This ring closes the magnetic circuit outside the 42 magnets of a drone's outrunner motor and holds them while it spins at up to 5,000 rpm in rain. With the motor's foot as zero, the magnets stand from 11 to 27 mm high and measure 97.94 mm across outside and 93 mm inside; the coils they pass reach from 8 to 30 mm, and the base below is 4 mm high. From above, the rotor's carrier enters the ring with a 97.96 mm spigot and rests on it at 31 mm, everything must stay within 116 mm across, and the yearly need is 3,000.

The ring has to carry flux, so it is mild steel, S235. Half of each magnet's flux turns into the ring's wall. A pole is about 7 mm wide at the gap, so with 0.9 T there a 2 mm wall sees 3.5 x 0.9 / 2 = 1.6 T. At 1.5 mm it would be 2.1 T, which saturates the steel. That gives 98 mm inside and 102 outside.

Strength doesn't decide it: at 5,000 rpm the magnets and the ring's own mass cause only about 11 MPa of hoop stress. The magnets are thrown outward against the ring, so their bond is pressed rather than pulled.

The ring runs from 6 to 31 mm, past the coil ends and up to the carrier's seat, and stays 2 mm above the base. A chamfer inside the upper edge leads the spigot in. It is turned from steel tube in two chuckings and painted against rust, with the bore and the upper face masked. The magnets have only 0.03 mm of room per side and the spigot 0.02 mm, so a coat of about 0.05 mm there would keep both out. The bare strip of bore below the magnets is painted by brush once they are bonded in.

The part in build123d (millimetres):

```python
"""Flux ring."""

import math
from build123d import *

def sin(degrees):
    return math.sin(math.radians(degrees))


def tan(degrees):
    return math.tan(math.radians(degrees))


LEAD = 0.5  # lead-in chamfer
MOTOR_R = 51
RING_R = 49
RIM_Z = 31
FLUX_RING = [(RING_R + 0.3, 6), (MOTOR_R - LEAD, 6), (MOTOR_R, 6 + LEAD), (MOTOR_R, RIM_Z), (RING_R + LEAD, RIM_Z), (RING_R, RIM_Z - LEAD), (RING_R, 6.3)]


def rounded(points, radii, close=False):
    """Lines through the points, with an arc of the given radius at each corner."""
    points, ends = [Vector(p) for p in points], []
    for k, (p, r) in enumerate(zip(points, radii)):
        if not r:
            ends.append((p, None, p))
            continue
        back, on = (points[k - 1] - p).normalized(), (points[(k + 1) % len(points)] - p).normalized()
        half = back.get_angle(on) / 2
        ends.append((p + back * (r / tan(half)), p + (back + on).normalized() * (r / sin(half) - r), p + on * (r / tan(half))))
    edges = []
    for k, (start, middle, end) in enumerate(ends):
        if middle is not None:
            edges.append(Edge.make_three_point_arc(start, middle, end))
        following = ends[(k + 1) % len(ends)][0]
        if (close or k < len(ends) - 1) and (following - end).length > 1e-6:
            edges.append(Edge.make_line(end, following))
    return edges


def outline(corners):
    """A face from corners (x, y) or (x, y, radius)."""
    face = Face(Wire(rounded([c[:2] for c in corners], [c[2] if len(c) > 2 else 0 for c in corners], close=True)))
    return face if face.normal_at().Z > 0 else -face


def turn(profile):
    revolve(Plane.XZ * outline(profile), Axis.Z)


with BuildPart() as ring:
    turn(FLUX_RING)

result = ring.part
```
